Inside a 12 kV breaker, each of six bushings ends in a 20 mm copper rod, to which a flat copper link is bolted. The rod's end is too small a contact face. Design the piece that enlarges it.

- Current: 630 A continuously, 20 kA for 4 s. Contact with the link below 1 A/mm².
- Rod: 20 mm across, with an M12 thread in its end for the link's bolt. The end lies 0.5 mm behind the contact face, and its edge is chamfered by 1.5 mm.
- Link: 40 mm wide with a round end and a 13.5 mm hole. On three of the six bushings it is a pack of sixteen 0.5 mm foils, staggered by 0.5 mm each. The foil that touches the contact face is drawn back 3.75 mm, so that its round end reaches only 16.25 mm past the rod's axis, and its hole is a slot of 13.5 x 21 mm, which reaches 14.25 mm the other way.
- Epoxy is cast round the rod afterwards, and begins 15 mm behind the contact face. It must also enclose part of this piece.
- With this piece on, the bushing must pass a 46 mm hole in the lid and a 46 mm transformer window.
- It is live at 12 kV, tested with 75 kV impulses, so sharp edges are unwelcome.
- 12,000 a year.

The rod's own end would leave a ring of 17 mm outside and 13.5 mm inside, only 84 mm², and 630 A would load it with 7.5 A/mm². A collar round the rod solves that.

- **Face 40 mm across.** It matches the link's width and passes the 46 mm openings. Less its rounded edge and its bore, it offers 758 mm²: 630/758 = 0.83 A/mm² under a solid link. A foil pack leaves 65 mm² of that bare at its round end and 48 mm² at its slot. The other 645 mm² carry 630/645 = 0.98 A/mm², just below the limit, so the face must not shrink.
- **Material.** Copper ETP, like the conductors on both sides, turned from bar.
- **Bore 20.1 mm.** It leaves 0.05 mm all round the rod for silver braze. The joint is about 33 mm long, some 2,000 mm², so the current crosses it easily.
- **Neck.** Behind the 15 mm thick head, a neck 26 mm across runs on for 20 mm. It lengthens the brazed joint, and the epoxy closes round it behind the head.
- **Edges.** The head's rims are rounded by 1.5 mm, to ease the electric field.
- **Finish.** The face is tinned once the pad is on the rod.

CAD program (CadQuery, mm):

```python
"""Tail pad. The face against which a link is bolted: under 1 A a mm2.

Z runs along the bushing's axis from the lid's outer face. The contact face lies at z = -300 and looks toward -Z.
"""

import cadquery as cq

TAIL = 300
ROD_D = 20
TAIL_PAD_D, TAIL_PAD_T, TAIL_NECK_D, TAIL_PAD_L = 40, 15, 26, 35


pad = (
    cq.Workplane("XY", origin=(0, 0, -TAIL))
    .circle(TAIL_PAD_D / 2)
    .extrude(TAIL_PAD_T)
    .edges("%CIRCLE")
    .fillet(1.5)
    .faces(">Z")
    .workplane()
    .circle(TAIL_NECK_D / 2)
    .extrude(TAIL_PAD_L - TAIL_PAD_T)
    .faces(">Z")
    .workplane()
    .hole(ROD_D + 0.1)
)

result = pad
```
